- Half of a coupling between two shafts in line; two alike make one coupling.
- Shafts: one 40 mm, the other 38.1 mm. Their ends stand 34 mm apart, and each can be gripped over 32 mm.
- Each shaft has a 12 mm cross hole, 16 mm from its end, for a spring pin 55 mm long.
- Torque: 625 N m, in both directions, with no play. The winch peaks at 1250 N m, and two of its four reels hang on one coupling.
- Both shafts are already in place when the coupling goes on, and they stay there when it comes off.
- Fitted on site with hand tools.
- 360 halves a year.

Since the shafts can't move, the coupling must close round them from the side. Each half is turned and bored from C45 bar, 64 mm outside and 98 mm long, with a 40 mm bore for one half of its length and 38.1 mm for the other. Then it is milled down to the split, 0.5 mm short of the axis, so that two halves leave a 1 mm slit and really clamp.

Four clearance holes on one side and four M6 threads on the other make both halves the same part: turn one round and they mate. The screws stand 24.5 mm from the axis, as close to the bore as they fit, with 1.2 mm of wall between.

Clamping takes out the play, and the pins carry the torque. A 55 mm pin reaches 7.5 mm into the wall on either side of the 40 mm shaft. At a mean radius of 23.75 mm, 625 N m puts 13.2 kN on each 12 x 7.5 mm bearing area, about 146 MPa. That is under half of C45's yield point, 305 MPa as normalised bar.

The model, in build123d:

```python
"""Large shell."""

import math
from collections import defaultdict, namedtuple
from build123d import *

T5 = 4.76
T6 = 6.35
T10 = 9.53
T13 = 12.7
T16 = 15.88
COARSE = {4: 0.7, 5: 0.8, 6: 1, 8: 1.25, 10: 1.5, 12: 1.75, 16: 2, 24: 3}
CLEAR = {4: 4.5, 5: 5.5, 6: 6.6, 8: 9, 10: 11, 12: 13.5}  # ISO 273, medium
LEAD_IN = 0.8
DRILL_POINT = 0.3  # height of a drill's point over its diameter
LEAN, ARM_LEAN = 25, 20
FOOT_SPAN = 850


def polar(centre, radius, angle):
    return centre[0] + radius * math.cos(math.radians(angle)), centre[1] + radius * math.sin(math.radians(angle))


def ab(y, z):
    """An upright point, on the column."""
    return polar(polar((0, 0), y, LEAN), z, 90 + LEAN)


def row(first, last, count):
    return [first + (last - first) * k / (count - 1) for k in range(count)]


def grid(centre, across, along):
    return [(centre[0] + i * across / 2, centre[1] + j * along / 2) for i in (-1, 1) for j in (-1, 1)]


def pair(centre, apart, angle):
    return [polar(centre, side * apart / 2, angle) for side in (-1, 1)]


ARM_GAP = 63.5
BEAM_TOP = 190
ARM_ROOT_Y = 105
FLANGE_BOLTS = grid((0, 0), 132, 60)


def on_arm(along, out):
    return polar(polar((ARM_ROOT_Y, BEAM_TOP), along, 90 + ARM_LEAN), out, 180 + ARM_LEAN)


PAD_BOLTS = grid((0, 0), 132, 52)
COLUMN_HALF, SIDE_T = 38, T13
COLUMN_GAP = 2 * (COLUMN_HALF - SIDE_T)
FRONT = 322
RISER = 474
STEP = 925
HEAD_TOP = 1198
WINCH = (589, 500)
ELEVATOR = (550, 721)
TRANSFER = (1196, 1077)
STOP_BRACKET = [(447, 358), (398, 358), (398, 305)]
BUFFER_A = 428
SLING_X = -128
ROLLER_L = 89
ROLLER_SEAT = COLUMN_HALF - SLING_X - ROLLER_L / 2
END_PLAY = 0.5
AXLE_L = ROLLER_SEAT + ROLLER_L + END_PLAY
CORE_D = 84
CORE_L = 85
SPIGOT_D = 60
SPIGOT_L = 2.5
REEL_DRUM = [(SPIGOT_D, SPIGOT_L), (CORE_D, SPIGOT_L + CORE_L), (SPIGOT_D, 2 * SPIGOT_L + CORE_L)]
DRUM_L = REEL_DRUM[-1][1]
CORE_FLAT = 27
CLAMP_SCREWS = pair((0, 0), 50, 0)
Shafting = namedtuple("Shafting", "d span_d outside engage gap pin key_w key_h key_t")  # keys to DIN 6885
HEAVY = Shafting(40, 38.1, 58, 32, 34, 12, 12, 8, 5)  # spans are inch bar
LIGHT = Shafting(25, 23.81, 42, 24, 26, 8, 8, 7, 4)  # the gap lets a span back out of its sleeve between standing stations
SLEEVE_PLAY = 0.1
Shell = namedtuple("Shell", "outside screws seat")  # half of a split coupling: its screws' distance from the axis, and their heads' from the plane through the axis, midway in the slit
SHELLS, SHELL_SLIT, SHELL_SCREWS = {HEAVY: Shell(64, 24.5, 12), LIGHT: Shell(46, 17.5, 7)}, 1, 4
COUNTERBORE = {4: 8, 5: 10, 6: 11, 8: 15}
Unit = namedtuple("Unit", "bore ring width bolts bolt ear flange height reach")  # oval flange units to ISO 3228
UNIT_40 = Unit(40, 53, 100, 144, 12, 16, 14, 34, 44)
UNIT_25 = Unit(25, 37, 68, 99, 10, 14, 12, 26, 36)
BAR_T = 20.637
BLOCK_BOLTS = 76
CHAIN_P = 12.7
TEETH = 18
PITCH_R = CHAIN_P / 2 / math.sin(math.pi / TEETH)
LIFT_LINKS, TRANSFER_LINKS = 33, 52  # pitches between the wheels
LIFT_IDLER = polar(ELEVATOR, LIFT_LINKS * CHAIN_P, 90)
TRANSFER_IDLER = polar(TRANSFER, TRANSFER_LINKS * CHAIN_P, 180)
TAKEUP_SLOT_X = 62
TAKEUP_SLOTS = 26
JACK_H = 13
DOG_REACH = 38
DOG_SCREWS = 44
DOG_W = 64
LINK_LUG = 13.9
LIFT_DOG = (ELEVATOR[0] - PITCH_R, ELEVATOR[1] + 26.5 * CHAIN_P)
TRANSFER_DOG = (TRANSFER_IDLER[0] + 1.5 * CHAIN_P, TRANSFER[1] + PITCH_R)
RAIL_PITCH = 60
RUNNER_H = 30
SEAT_DEPTH = 1.6
RAIL_X = COLUMN_HALF - SEAT_DEPTH
SLIDE_X = RAIL_X + RUNNER_H
Rail = namedtuple("Rail", "start angle length runners")  # runners: how far along the blocks stand
LIFT_RAIL = Rail((385, 376), 90, 536, (299, 449))
TRANSFER_RAIL = Rail((RISER, 1150), 0, 730, (42, 120))
SEPARATOR_RAIL = Rail((670, 1150), 0, 400, (200, 350))
LIFT_DOWN, LIFT_UP, TRANSFER_TRAVEL, STROKE = 254, 35, 565, 150
LIFT_UNDER = 4
LIFTER_TOP = STEP + LIFT_DOWN - LIFT_UNDER
STOP_TIP = 1303
SEPARATOR_X = 104
SEPARATOR_FRONT = 495
SEPARATOR_LOW = 1044
SEPARATOR_TOP = 1187
SLOT_B = 1107
GROOVE_DEPTH = 3
YOKE_A = 748
YOKE_W = 47.625
YOKE_D = 38.1
YOKE_TOE = 16
YOKE_X = SEPARATOR_X + GROOVE_DEPTH - YOKE_W / 2
YOKE_SCREWS = pair((YOKE_A + YOKE_D / 2, SLOT_B), 18, 0)
RAM_B = 1067
RAM_H = 36
RAM_NOSE = 30
ROD_THREAD = 24
RAM_L = 105 + STROKE
FLOAT_L = 38
FLOAT_THREAD = 14
RAM_A = YOKE_A + YOKE_TOE + FLOAT_L + ROD_THREAD - FLOAT_THREAD + RAM_NOSE
RAM_FEET = grid((RAM_L / 2, 0), RAM_L + 56, 36)
STRIP_T = 8
STRIP_END = 28
SHORT_STRIP, RISER_STRIP, HEAD_STRIP, LIFTER_STRIP, STOP_STRIP = (143, 2), (272, 3), (615, 4), (325, 3), (100, 2)
Lining = namedtuple("Lining", "piece strip start angle")  # the strip runs from start at that angle, its face to the left
STEP_LININGS = [Lining("Short strip", SHORT_STRIP, (FRONT, STEP + STRIP_T - SHORT_STRIP[0]), 90), Lining("Short strip", SHORT_STRIP, (FRONT + 0.5, STEP), 0)]
HEAD_LININGS = [Lining("Riser strip", RISER_STRIP, (RISER, HEAD_TOP + STRIP_T - RISER_STRIP[0]), 90), Lining("Head strip", HEAD_STRIP, (RISER + 0.5, HEAD_TOP), 0)]
LIFTER_LININGS = [Lining("Lifter strip", LIFTER_STRIP, (FRONT, LIFTER_TOP + STRIP_T - LIFTER_STRIP[0]), 90), Lining("Short strip", SHORT_STRIP, (FRONT + 0.5, LIFTER_TOP), 0)]
STOP_LININGS = [Lining("Stop strip", STOP_STRIP, (RISER, STOP_TIP - STOP_STRIP[0]), 90)]
SEPARATOR_LININGS = [Lining("Short strip", SHORT_STRIP, (SEPARATOR_FRONT, SEPARATOR_LOW), 90)]
SENSOR_X = SEPARATOR_X + T10
STANDOFF_L = 75
Eye = namedtuple("Eye", "x a reach outline centre size screws")  # outline and centre: (out from x, b)
TOP_EYE = Eye(SENSOR_X, 586, 90, [(0, SEPARATOR_LOW), (24, SEPARATOR_LOW), (90, 1158), (90, 1186), (0, 1186)], (50, 1172), (80, 28), [(612, 1075), (612, 1140)])  # its tip ends at the separator's edge
STEP_EYE = Eye(COLUMN_HALF + STANDOFF_L, 504, 72, [(0, 964), (16, 964), (72, 1018), (50, 1018), (50, 1040), (0, 1040)], (31, 1029), (38, 22), [(531, 974), (531, 1002)])  # on the column, behind the riser
LIFT_PROBE, TRANSFER_PROBE = (426, 405), (490, 1155)
MINI_SCREWS = pair((3, 0), 20, 90)
BEAM, EARLY = 13, 15  # the beams run this high over the strips; the travel switches trip this far before the end
STEP_BEAM, HEAD_BEAM = (488, STEP + STRIP_T + BEAM), (1138, HEAD_TOP + STRIP_T + BEAM)
LIFT_END, TRANSFER_END = (509, LIFT_DOG[1] + DOG_W / 2 + LIFT_UP - EARLY), (TRANSFER_DOG[0] + DOG_W / 2 + TRANSFER_TRAVEL - EARLY, TRANSFER_DOG[1])
HOME_BRACKET = [(0, 968), (0, 1022), (-62, 1022), (-62, 1172)]  # (x from the column's side, b)
HOME_OUTLINE = [(580, 968), (615, 968), (615, 1050), (506, 1172), (475, 1172), (475, 1140), (580, 1040)]
HOME_SCREWS = [(597, 978), (597, 1000)]
LIMIT_FOOT = [(898, 162), (898, 270)]
JUNCTION = (525, 972)
VALVE = (700, 985)
CONNECTOR = (712, 650)
JUNCTION_EARS, VALVE_EARS, CONNECTOR_EARS = [(47, 28), (-28, -47)], [(-57, -12), (57, -12)], [(-65, 32), (65, 32)]
TRUNK_A = 368
SADDLES_B = (520, 690)
SADDLE_EAR = 22
STOP_BOX_AT = 930
STOP_BOX_EARS = [(-17, -40), (17, 40)]
X, Y, Z = Vector(1, 0, 0), Vector(0, 1, 0), Vector(0, 0, 1)
BASE = (Align.CENTER, Align.CENTER, Align.MIN)
CUT = Mode.SUBTRACT
Tap = namedtuple("Tap", "at along d depth blind pitch")


def tap(at, along, d, depth, blind=False, pitch=None):
    return Tap(Vector(at), along, d, depth, blind, pitch or COARSE[d])


def through(points, d, t, pitch=None):
    """Tapped holes through a plate of thickness t."""
    return [tap((*p, t), -Z, d, t, pitch=pitch) for p in points]


def rail_holes(rail):
    count = int((rail.length - 40) // RAIL_PITCH) + 1
    end = (rail.length - (count - 1) * RAIL_PITCH) / 2
    return row(end, rail.length - end, count)


def rail_points(rail):
    return [polar(rail.start, along, rail.angle) for along in rail_holes(rail)]


def strip_holes(strip):
    return row(STRIP_END, strip[0] - STRIP_END, strip[1])


def lining_taps(linings, z, wall=None):
    """M5 holes under wear strips: through a web of that wall, or blind in a plate's edge."""
    return [tap((*polar(one.start, along, one.angle), z), Vector(polar((0, 0), 1, one.angle - 90)), 5, wall or 11, not wall) for one in linings for along in strip_holes(one.strip)]


def takeup_points(idler, angle):
    return pair(polar(idler, -TAKEUP_SLOT_X, angle), TAKEUP_SLOTS, angle + 90)


def dog_points(pins, angle):
    return pair(polar(pins, -DOG_REACH, angle), DOG_SCREWS, angle + 90)


def mini_points(centre, angle):
    return [polar(polar(centre, u, angle), v, angle + 90) for u, v in MINI_SCREWS]


def coupling_length(line):
    return 2 * line.engage + line.gap


def shell_screws(line):
    return [(k + 0.5) * coupling_length(line) / SHELL_SCREWS for k in range(SHELL_SCREWS)]


WINCH_BOLTS = pair(WINCH, UNIT_40.bolts, 90 + LEAN)
BOX_EARS = [(c[0] + u, c[1] - v) for c, ears in ((JUNCTION, JUNCTION_EARS), (VALVE, VALVE_EARS), (CONNECTOR, CONNECTOR_EARS)) for u, v in ears]
TAPS = {
    "Arm sole": through([(0, 0)], 24, T16),
    "Arm web": [tap((*on_arm(STOP_BOX_AT + v, 0), ARM_GAP / 2 + u), Vector(polar((0, 0), 1, 180 + ARM_LEAN)), 5, T5) for u, v in STOP_BOX_EARS],
    "Column sole": through([(0, FOOT_SPAN)], 24, T16),
    "Column flange": through(FLANGE_BOLTS, 12, T16),
    "Lifter side": [
        *through(WINCH_BOLTS, 12, SIDE_T),
        *through([LIFT_PROBE], 12, SIDE_T, pitch=1),
        *through([*pair(TRANSFER, UNIT_25.bolts, 90), *(ab(*p) for p in LIMIT_FOOT)], 10, SIDE_T),
        *through(pair(ELEVATOR, BLOCK_BOLTS, 90) + takeup_points(LIFT_IDLER, 90), 8, SIDE_T),
        *through([(RAM_A + u, RAM_B + v) for u, v in RAM_FEET], 8, SIDE_T),
        *through(rail_points(LIFT_RAIL) + rail_points(SEPARATOR_RAIL) + STEP_EYE.screws, 5, SIDE_T),
        *through([p for centre in (STEP_BEAM, HEAD_BEAM, LIFT_END) for p in mini_points(centre, 0)], 4, SIDE_T),
    ],
    "Reel side": [
        *through(WINCH_BOLTS, 12, SIDE_T),
        *through(pair(ELEVATOR, UNIT_25.bolts, 90), 10, SIDE_T),
        *through(pair(TRANSFER, BLOCK_BOLTS, 90 + LEAN) + takeup_points(TRANSFER_IDLER, 180), 8, SIDE_T),
        *through(rail_points(TRANSFER_RAIL) + HOME_SCREWS + BOX_EARS + [(TRUNK_A - SADDLE_EAR, b) for b in SADDLES_B], 5, SIDE_T),
        *through(mini_points(TRANSFER_END, -90), 4, SIDE_T),
    ],
    "Step web": lining_taps(STEP_LININGS, COLUMN_GAP / 2, T5),
    "Head web": lining_taps(HEAD_LININGS, COLUMN_GAP / 2, T5),
    "Stop bracket": [tap((BUFFER_A, STOP_BRACKET[0][1], SLIDE_X - COLUMN_HALF + T13 / 2), -Y, 6, T6)],
    "Jack lug": through([(0, JACK_H)], 8, T10),
    "Buffer lug": through([(0, JACK_H)], 6, T13),
    "Drive dog": through([(-LINK_LUG, 0)], 4, T6),
    "Roller axle": [tap((0, 0, AXLE_L), -Z, 10, 19, True)],
    "Reel drum": [tap((CORE_D / 2, 0, DRUM_L / 2), -X, 6, (CORE_D - HEAVY.d) / 2), *(tap((0, CORE_FLAT, DRUM_L / 2 + z), -Y, 6, CORE_FLAT - HEAVY.d / 2 + 1) for z, _ in CLAMP_SCREWS)],
    **{name: [tap((SHELL_SLIT / 2, -SHELLS[line].screws, z), X, 6, SHELLS[line].screws + 1) for z in shell_screws(line)] for name, line in (("Large shell", HEAVY), ("Small shell", LIGHT))},
    "Take-up block": through([(0, 0)], 16, BAR_T),
    "Lifter plate": lining_taps(LIFTER_LININGS, T13 / 2) + through(dog_points(LIFT_DOG, 0), 8, T13),
    "Transfer carriage": lining_taps(STOP_LININGS, T13 / 2) + through(dog_points(TRANSFER_DOG, -90), 8, T13),
    "Separator plate": lining_taps(SEPARATOR_LININGS, T10 / 2) + through(TOP_EYE.screws, 5, T10),
    "Separator yoke": [
        tap((COLUMN_HALF + RAM_H - YOKE_X, -YOKE_D / 2, RAM_B - SEPARATOR_LOW), Y, 12, YOKE_TOE, pitch=1.25),
        *(tap((YOKE_W / 2, a - YOKE_A - YOKE_D / 2, b - SEPARATOR_LOW), -X, 8, 20, True) for a, b in YOKE_SCREWS),
    ],
    "Home bracket": [tap((HOME_BRACKET[-1][0], TRANSFER_PROBE[1], HOME_OUTLINE[1][0] - TRANSFER_PROBE[0]), -X, 12, T6, pitch=1)],
    "Tie pad": through(PAD_BOLTS, 10, T13),
    "Stand pad": through([(0, 0)], 16, T13),
    **{name: [tap((0, out, SEPARATOR_TOP - b), X, 4, T5) for out, b in pair(eye.centre, eye.size[0] - 16, 0)] for name, eye in (("Top sensor bracket", TOP_EYE), ("Step sensor bracket", STEP_EYE))},
}


def outline(points, radius=0, radii=None):
    """A polygon with rounded corners; radii gives single corners a radius of their own."""
    turn = sum(p[0] * q[1] - q[0] * p[1] for p, q in zip(points, [*points[1:], points[0]]))
    with BuildSketch() as sketch:
        Polygon(*(points if turn > 0 else points[::-1]), align=None)
        for k, point in enumerate(points):
            if r := (radii or {}).get(k, radius):
                fillet(sketch.vertices().sort_by_distance((*point, 0))[0], r)
    return sketch.sketch


def contour(steps, start=0, inside=False, lead=LEAD_IN):
    """(radius, z) along steps of (diameter, up to z), with a lead-in at each edge that stands out."""
    sign, points = (1 if inside else -1), []
    for k, (d, end) in enumerate(steps):
        free = [not 0 <= n < len(steps) or sign * (steps[n][0] - d) > 3 * LEAD_IN for n in (k - 1, k + 1)]
        points += [(d / 2 + sign * lead, start), (d / 2, start + lead)] if free[0] else [(d / 2, start)]
        points += [(d / 2, end - lead), (d / 2 + sign * lead, end)] if free[1] else [(d / 2, end)]
        start = end
    return points


def half_section(outside, bore=None, start=0):
    inner = contour(bore, start, True) if bore else [(0, start), (0, outside[-1][1])]
    return Plane.XZ * outline(contour(outside, start) + inner[::-1])


def at(origin, z=Z, x=None):
    """A place whose own Z and X point as given."""
    return Location(Plane(origin, x_dir=x, z_dir=z))


def boss(d, z0, z1, points=((0, 0),), mode=Mode.ADD, place=Location()):
    with Locations(*(place * Pos(*p, z0) for p in points)):
        Cylinder(d / 2, z1 - z0, align=BASE, mode=mode)


def tapped(piece):
    """Cuts a piece's tapped holes; a blind one runs on as its core hole, with the drill's point."""
    kinds = defaultdict(list)
    for one in TAPS[piece]:
        kinds[one[2:]].append(at(one.at, one.along))
    for (d, depth, blind, pitch), mouths in kinds.items():
        with Locations(*mouths):
            Cylinder(d / 2, depth, align=BASE, mode=CUT)
            if blind:
                Cylinder((d - pitch) / 2, depth + 3 * pitch, align=BASE, mode=CUT)
                with Locations((0, 0, depth + 3 * pitch)):
                    Cone((d - pitch) / 2, 0, DRILL_POINT * (d - pitch), align=BASE, mode=CUT)


def pin_places(line, start, end):
    return start + line.engage / 2, end - line.engage / 2


def cross_holes(line, start, end):
    with Locations(*(at((0, 0, z), X) for z in pin_places(line, start, end))):
        Hole(line.pin / 2)


def sleeve_bore(line, play=SLEEVE_PLAY):
    return [(line.d, coupling_length(line) / 2), (line.span_d + play, coupling_length(line))]


piece = "Large shell"
line = HEAVY

shell, length = SHELLS[line], coupling_length(line)
with BuildPart() as half:
    revolve(half_section([(shell.outside, length)], sleeve_bore(line, 0)), Axis.Z)
    split(bisect_by=Plane.YZ.offset(SHELL_SLIT / 2), keep=Keep.TOP)
    for d, floor in ((CLEAR[6], 0), (COUNTERBORE[6], shell.seat)):
        boss(d, floor, shell.outside, [(shell.screws, z) for z in shell_screws(line)], CUT, Plane.YZ.location)
    tapped(piece)
    if line is HEAVY:
        cross_holes(line, 0, length)

result = half.part
```
